- Upright in a mobile robot's nose that holds the charging contacts and, above them, a safety scanner.
- Datum: middle of its front face, at the contacts' height. The chassis floor plate's top is 60 mm below; the top frame is 127 above.
- Contact block: 88 x 36 mm, on the front face, with M4 screws 36 to each side. Two nuts, 17 to each side, stand 3 mm out of its back and their screws 8 mm; the leads run down from there.
- Scanner: body 160 x 44 mm, centred 60 above the datum and reaching 36 behind the face. Its ears lie on the face, with M4 screws 90 to each side.
- Worst load: the robot pushes on the contacts with 300 N.
- Indoors, 40 a year.

One flat plate can carry both units, because both are screwed on from the front against the same face. I make it of 5 mm S235, laser-cut and welded by its foot to the floor plate. That thickness takes M4 threads directly, so the four fixing screws need no nuts.

The scanner's body passes through a 162 x 46 window, 1 mm clear all round. A lower window, 56 x 62, gives room to the contact nuts and lets their leads drop. The plate is 90 mm wide at the foot and widens to 194 for the scanner's ears.

The weakest place is the foot of the lower window, where two legs of 17 mm remain. A push of 300 N acts 50 mm above it: 15,000 / 142 mm³ = 106 MPa, under half of the steel's yield.

The model, in build123d:

```python
"""Dock plate. Carries the charging contacts and, above them, the nose scanner."""

from build123d import *

PLATE = 5
FLOOR_Z = 25
FLOOR_TOP = FLOOR_Z + PLATE
NOSE_Z = 150
NOSE_W = 160
NOSE_H = 44
NOSE_SCREW_Y = 90
DOCK_Z = 90
DOCK_W = 88
DOCK_SCREW_Y = 36
DOCK_WINDOW = (28, (-50, 12))
REAR = (1, 0, 0)
SIDES = (-1, 1)
ON_BASE = (Align.CENTER, Align.CENTER, Align.MIN)
CUT = Mode.SUBTRACT


def aim(point, way, x_dir=None):
    """A place whose z points along way."""
    return Location(Plane(point, x_dir or ((0, 1, 0) if abs(way[0]) > 0.9 else (1, 0, 0)), way))


def both(points):
    """Each point on the left and on the right."""
    return [(p[0], s * p[1], *p[2:]) for p in points for s in SIDES]


def boss(points, way, d, height, mode=Mode.ADD):
    with Locations(*[aim(p, way) for p in points]):
        Cylinder(d / 2, height, align=ON_BASE, mode=mode)


def drill(points, way, d, depth):
    boss(points, way, d, depth, CUT)


def profile(points, plane=Plane.XY):
    """A closed sketch through corners (u, v) or (u, v, radius)."""
    with BuildSketch() as s:
        with BuildLine():
            Polyline(*[p[:2] for p in points], close=True)
        make_face()
        for u, v, r in (p for p in points if len(p) == 3):
            fillet(s.vertices().sort_by_distance((u, v, 0))[0], r)
    face = s.sketch.face()
    return plane * (face if face.normal_at().Z > 0 else -face)


def rounded(xs, ys, r, plane=Plane.XY):
    return profile([(xs[0], ys[0], r), (xs[1], ys[0], r), (xs[1], ys[1], r), (xs[0], ys[1], r)], plane)


foot, w, nose, (window, heights) = DOCK_W / 2 + 1, NOSE_SCREW_Y + 7, NOSE_Z - DOCK_Z, DOCK_WINDOW
half = [(foot, FLOOR_TOP - DOCK_Z), (foot, 0, 10), (w, nose - NOSE_H / 2 - 10, 10), (w, nose + NOSE_H / 2 + 10, 5)]
with BuildPart() as p:
    extrude(profile(half + [(-u, *rest) for u, *rest in reversed(half)], Plane.YZ), amount=PLATE)
    extrude(rounded((-window, window), heights, 6, Plane.YZ), amount=PLATE, mode=CUT)
    extrude(rounded((-NOSE_W / 2 - 1, NOSE_W / 2 + 1), (nose - NOSE_H / 2 - 1, nose + NOSE_H / 2 + 1), 4, Plane.YZ), amount=PLATE, mode=CUT)
    drill(both([(0, DOCK_SCREW_Y, 0), (0, NOSE_SCREW_Y, nose)]), REAR, 4, PLATE)

result = p.part
```
